On a robot's picking lance, a stainless tube with an M24 × 1.5 thread screws up into a nozzle whose end face is 33 mm across; that face is the datum. The part asked for here must lock the tube there and also take the upper end of a coil spring, 31 mm outside and 27.8 mm inside, which pushes with up to 21 N. A sheet-like cup, 1.5 mm thick with a 27.7 mm hole, lies between spring and part. When the lance lands, its sliding sleeve comes up to 24 mm below the datum. Dealers take the joint apart for cleaning. Volume is 400 a year.

One nut can do both jobs. It is turned from C360 brass: a stainless nut on a stainless thread tends to seize, and this one must come off again.

The flange, 36 mm across and 2 mm thick, presses on the nozzle's face and locks the thread. Its underside carries the cup and with it the spring. Below it a 27.5 mm boss fits the cup's hole and centres it. The boss ends 9 mm below the datum, which gives six turns of thread and leaves 15 mm to the sleeve at its highest. Two flats on the flange, 32 mm apart, take a thin spanner. The spring's 21 N is small beside what the thread can hold, so the locking torque and the spanner set the sizes.

The part in build123d (millimetres):

```python
"""Spring seat. It is also the lock nut of the lance tube."""

import math
from collections import namedtuple
from build123d import *

CENTRE = (0, 0)
FRONT = (1, 0, 0)
LEFT = (0, 1, 0)


def polar(centre, r, angle):
    return (centre[0] + r * math.cos(math.radians(angle)), centre[1] + r * math.sin(math.radians(angle)))


def shifted(spots, centre, angle=0):
    """Spots or circles, turned by angle and then moved to centre."""
    return [(*polar(polar(centre, s[0], angle), s[1], angle + 90), *s[2:]) for s in spots]


def box(u0, u1, v0, v1, r):
    """The corner circles of a rounded rectangle."""
    return [(u1 - r, v0 + r, r), (u1 - r, v1 - r, r), (u0 + r, v1 - r, r), (u0 + r, v0 + r, r)]


LEAD_IN = 0.5
PITCH = {2: 0.4, 2.5: 0.45, 3: 0.5, 4: 0.7, 5: 0.8, 6: 1, 8: 1.25}
Site = namedtuple("Site", "origin u v out")
Flat = namedtuple("Flat", "name site outline height")  # all that stands on the site within the outline is taken off
Bore = namedtuple("Bore", "name site spot d depth cored fit lead_in", defaults=(0, False, LEAD_IN))
Spigot = namedtuple("Spigot", "name site spot d outer_d height lead_in", defaults=(0,))
Groove = namedtuple("Groove", "name site spot d outer_d height")
Drill = namedtuple("Drill", "name site spots d depth blind", defaults=(False,))
Ream = namedtuple("Ream", "name site spots d depth")
Sink = namedtuple("Sink", "name site spots d height")  # counterbores and spot faces; the site is their floor
Cone90 = namedtuple("Cone90", "name site spots d")
Tap = namedtuple("Tap", "name site spots d depth through pitch", defaults=(False, None))


def at_z(z, way=1):
    return Site(Vector(0, 0, z), Vector(FRONT), Vector(LEFT), Vector(0, 0, way))


def point(site, spot, off=0):
    return site.origin + site.u * spot[0] + site.v * spot[1] + site.out * off


def plane(site, spot=CENTRE, off=0, angle=0):
    """The plane at a spot, with z out of the site and x at that angle on it."""
    u, v = polar(CENTRE, 1, angle)
    return Plane(point(site, spot, off), x_dir=site.u * u + site.v * v, z_dir=site.out)


def pitch_of(tap):
    return tap.pitch or PITCH[tap.d]


def core_of(tap):
    """Diameter and depth of a thread's drilled hole."""
    return round(tap.d - pitch_of(tap), 1), tap.depth + (0 if tap.through else 2 * pitch_of(tap))


def cutters(cut):
    """The solids that a machined feature takes away."""
    def rod(spot, d, low, high):
        return Solid.make_cylinder(d / 2, high - low, plane(cut.site, spot, low, 33))

    def lead_in(spot, d, size):
        return Solid.make_cone(d / 2 - 0.2, d / 2 + size, size + 0.2, plane(cut.site, spot, -size - 0.2, 33))

    match cut:
        case Flat():
            sheet = Plane(cut.site.origin, x_dir=cut.site.u, z_dir=cut.site.u.cross(cut.site.v))
            return [Solid.extrude(sheet * Face(hull(cut.outline)), cut.site.out * cut.height)]
        case Bore():
            return [rod(cut.spot, cut.d, -cut.depth, 0), *([lead_in(cut.spot, cut.d, cut.lead_in)] if cut.fit and cut.lead_in else [])]
        case Spigot() if cut.lead_in:
            return [plane(cut.site, cut.spot, angle=33) * turned((cut.d, 0), (cut.outer_d, 0), (cut.outer_d, cut.height), (cut.d - 2 * cut.lead_in, cut.height),
                                                                 (cut.d, cut.height - cut.lead_in))]
        case Spigot() | Groove():
            return [rod(cut.spot, cut.outer_d, 0, cut.height) - rod(cut.spot, cut.d, 0, cut.height)]
        case Drill() | Ream():
            return [rod(s, cut.d, -cut.depth, 0) for s in cut.spots]
        case Sink():
            return [rod(s, cut.d, 0, cut.height) for s in cut.spots]
        case Cone90():
            return [lead_in(s, 1, cut.d / 2 - 0.5) for s in cut.spots]
        case Tap():
            d, depth = core_of(cut)
            return [rod(s, cut.d, -cut.depth, 0) for s in cut.spots] + [rod(s, d, -depth, -cut.depth) for s in cut.spots if not cut.through]


def machine(cuts):
    """Takes the features off the part that is being built."""
    for cut in cuts:
        add(cutters(cut), mode=Mode.SUBTRACT, clean=False)


def tangents(circles):
    """For each circle of an outline (anticlockwise), the angles at which the outline meets and leaves it."""
    if len(circles) == 1:
        return [(0, 360)]
    leave = []
    for (u0, v0, r0), (u1, v1, r1) in zip(circles, circles[1:] + circles[:1]):
        leave.append(math.degrees(math.atan2(v1 - v0, u1 - u0) - math.acos((r0 - r1) / math.hypot(u1 - u0, v1 - v0))))
    return [(a, a + (b - a) % 360 - (360 if c[2] < 0 else 0)) for c, a, b in zip(circles, leave[-1:] + leave, leave)]


def hull(circles):
    """The outline of arcs and straight lines round circles (u, v, r); a negative radius is an inside corner."""
    if len(circles) == 1:
        return Wire.make_circle(circles[0][2], Plane(circles[0][:2]))
    arcs = [[polar(c, c[2], t) for t in (a, (a + b) / 2, b)] for c, (a, b) in zip(circles, tangents(circles))]
    return Wire([e for arc, after in zip(arcs, arcs[1:] + arcs[:1]) for e in (Edge.make_three_point_arc(*arc), Edge.make_line(arc[2], after[0]))])


def turned(*profile):
    """A body of revolution about z from (diameter, z) corners."""
    with BuildPart() as body:
        with BuildSketch(Plane.XZ):
            Polygon(*[(d / 2, z) for d, z in profile], align=None)
        revolve(axis=Axis.Z)
    return body.part


TUBE_D = 24
SLEEVE_D = 36
SEAT_T = 2
SPRING_SEAT = [(TUBE_D, -9), (26.5, -9), (27.5, -8.5), (27.5, -SEAT_T), (SLEEVE_D, -SEAT_T), (SLEEVE_D, 0), (TUBE_D, 0)]
SPRING_SEAT_CUTS = [Flat("spanner flat", at_z(-SEAT_T - 0.5), shifted(box(16, 30, -18, 18, 5.2), CENTRE, a), SEAT_T + 0.5) for a in (0, 180)]
profile = SPRING_SEAT
cuts = SPRING_SEAT_CUTS

with BuildPart() as piece:
    add(turned(*profile))
    machine(cuts)

result = piece.part
```
